Behind a motor's holding brake we need an end piece that carries the encoder's steel tether and closes the brake's cover.

Datum is the brake's flat back, 45 mm across. All angles run anticlockwise, seen from behind. Three M3 screw heads, 5.5 × 3 mm, stand on it at 19.5 mm radius, at 107, 227 and 347 degrees. At the same radius, at 47, 167 and 287 degrees, it has M3 threads 5.5 mm deep. The cover is a sleeve of 50.5 mm bore that ends 9.5 mm behind the datum. Its two set screws, at 102 and 282 degrees and 3.5 mm behind the datum, reach in to 24.3 mm radius.

The tether's feet lie flat at 9.5 mm, each held by an M3 screw that reaches 4.7 mm in, at 22 mm radius, at 144 and 324 degrees. Nothing else may stand above that plane. The motor's 6.33 mm shaft runs through to the encoder, and someone will lean on that encoder one day; the shaft must not bend. 500 a year.

Two sets of screws share one circle, so the faces alternate. From the front, three pockets of 6.5 × 3.5 mm swallow the brake's screw heads and let the disc lie flat. From the rear, three counterbored holes take M3 × 10 screws into the brake. Their heads seat 5.5 mm from the front, so they lie 1 mm below the rear face and 4.5 mm of thread is engaged.

It is a 9.5 mm disc of 6061-T6, turned from bar. Rim, groove and bore come from one chucking, and the holes are milled afterwards. The rim is 50.44 mm for a close fit in the cover.

The cover's set screws land in a groove turned all round, 3.15 mm wide and down to 48.6 mm diameter. It fixes the cover lengthwise without a drilled dimple to line up.

The bore is only 6.8 mm. A push on the encoder brings the shaft against it after about 0.24 mm, before the long thin tail takes a permanent bend. Two blind M3 threads take the tether.

CAD program (build123d, mm):

```python
"""Encoder mount."""

from math import cos, radians, sin
from build123d import *

ADAPTER_L = 40.5
NECK_L = 6.5
TUBE_L = 109
HOUSING_L = 24
COVER_L = 39
X_SHIELD = ADAPTER_L
X_TUBE = X_SHIELD + NECK_L
X_HOUSING = X_TUBE + TUBE_L
X_COVER = X_HOUSING + HOUSING_L
X_REAR = X_COVER + COVER_L
LEAD_IN, EDGE = 0.5, 0.3
SPIGOT_PLAY = 0.03
CLEARANCE_HOLE = {2: 2.4, 3: 3.4, 4: 4.5}
PITCH = {2: 0.4, 2.5: 0.45, 3: 0.5, 4: 0.7}
COUNTERBORE_D = 6
HOUSING_D = 56.6
COVER_BORE = 50.5
COVER_SPIGOT_L = 5
BRAKE_RECESS_L = 1
HOUSING_END = HOUSING_L + COVER_SPIGOT_L
BRAKE_FACE_Z = HOUSING_END - BRAKE_RECESS_L
LEAD_ANGLE = 62
SMALL_THREAD_L = 5.5
DRILL_PAST = 1.5
BRAKE_L = 25.5
BRAKE_SCREW_R = 19.5
SPRING_ANGLES = [LEAD_ANGLE + 15 + 60 * k for k in range(6)]
BRAKE_SCREW_ANGLES = [angle + 30 for angle in SPRING_ANGLES[::2]]
BODY_THREAD_ANGLES = [angle - 30 for angle in SPRING_ANGLES[::2]]
X_BRAKE = X_HOUSING + BRAKE_FACE_Z
X_MOUNT = X_BRAKE + BRAKE_L
MOUNT_L = X_REAR - X_MOUNT
X_COVER_SCREW = X_REAR - 6
SET_SCREW_L = 4
MOUNT_D, MOUNT_SCREW_SEAT, HEAD_POCKET_D, HEAD_POCKET_L = COVER_BORE - 2 * SPIGOT_PLAY, 5.5, 6.5, 3.5
MOUNT_BORE = 6.8  # catches the shaft's tail before a push on the encoder can bend it
MOUNT_GROOVE_D, MOUNT_GROOVE_W = HOUSING_D - 2 * SET_SCREW_L, 3.15
MOUNT_OUT = [(MOUNT_D, 0, LEAD_IN), (MOUNT_D, MOUNT_L, EDGE)]
MOUNT_IN = [(MOUNT_BORE, 0, LEAD_IN), (MOUNT_BORE, MOUNT_L)]
ENCODER_ANGLE = 144
TETHER_SCREW_R = 22


def polar(radius, angle):
    return radius * cos(radians(angle)), radius * sin(radians(angle))


def circle_of(radius, angles):
    return [polar(radius, angle) for angle in angles]


def chamfered(contour):
    """A turned contour as (radius, z) points, with its chamfers worked out."""
    corners, points = [Vector(d / 2, z) for d, z, *_ in contour], []
    for k, (_, _, *size) in enumerate(contour):
        here = corners[k]
        if not size:
            points.append(here)
            continue
        for neighbour in (corners[k - 1], corners[(k + 1) % len(corners)]):
            points.append(here + (neighbour - here).normalized() * size[0])
    return [(point.X, point.Y) for point in points]


def section_points(outside, inside=None):
    """The closed half section of a turned piece: rearward along the outside, forward along the bore."""
    inside = inside or [(0, outside[0][1]), (0, outside[-1][1])]
    return chamfered(outside + inside[::-1])


def half_section(outside, inside=None):
    with BuildSketch(Plane.XZ) as section:
        with BuildLine():
            Polyline(section_points(outside, inside), close=True)
        make_face()
    return section.sketch


def ring(outside, bore, z=0):
    with BuildSketch(Plane.XY.offset(z)) as outline:
        Circle(outside / 2)
        Circle(bore / 2, mode=Mode.SUBTRACT)
    return outline.sketch


def on_face(radius, angles, z, facing=1):
    """Planes on a bolt circle of an end face that looks rearward (1) or forward (-1)."""
    return [Plane((x, y, z), x_dir=(1, 0, 0), z_dir=(0, 0, facing)) for x, y in circle_of(radius, angles)]


def blind_thread(size, depth):
    """The room of a blind tapped hole under z = 0, with its core hole and drill point."""
    core, floor = size - PITCH[size], -depth - DRILL_PAST
    with BuildPart() as hole:
        revolve(half_section([(0.01, floor - 0.3 * core), (core, floor), (core, -depth), (size, -depth), (size, 0)]), Axis.Z)
    return hole.part


with BuildPart() as mount:
    revolve(half_section(MOUNT_OUT, MOUNT_IN), Axis.Z)
    extrude(ring(COVER_BORE, MOUNT_GROOVE_D, X_COVER_SCREW - X_MOUNT), MOUNT_GROOVE_W / 2, both=True, mode=Mode.SUBTRACT)
    with Locations(*on_face(BRAKE_SCREW_R, BRAKE_SCREW_ANGLES, 0, -1)):
        Hole(HEAD_POCKET_D / 2, HEAD_POCKET_L)
    with Locations(*on_face(BRAKE_SCREW_R, BODY_THREAD_ANGLES, MOUNT_L)):
        CounterBoreHole(CLEARANCE_HOLE[3] / 2, COUNTERBORE_D / 2, MOUNT_L - MOUNT_SCREW_SEAT, MOUNT_L)
    with Locations(*on_face(TETHER_SCREW_R, (ENCODER_ANGLE, ENCODER_ANGLE + 180), MOUNT_L)):
        add(blind_thread(3, SMALL_THREAD_L), mode=Mode.SUBTRACT)

result = mount.part
```
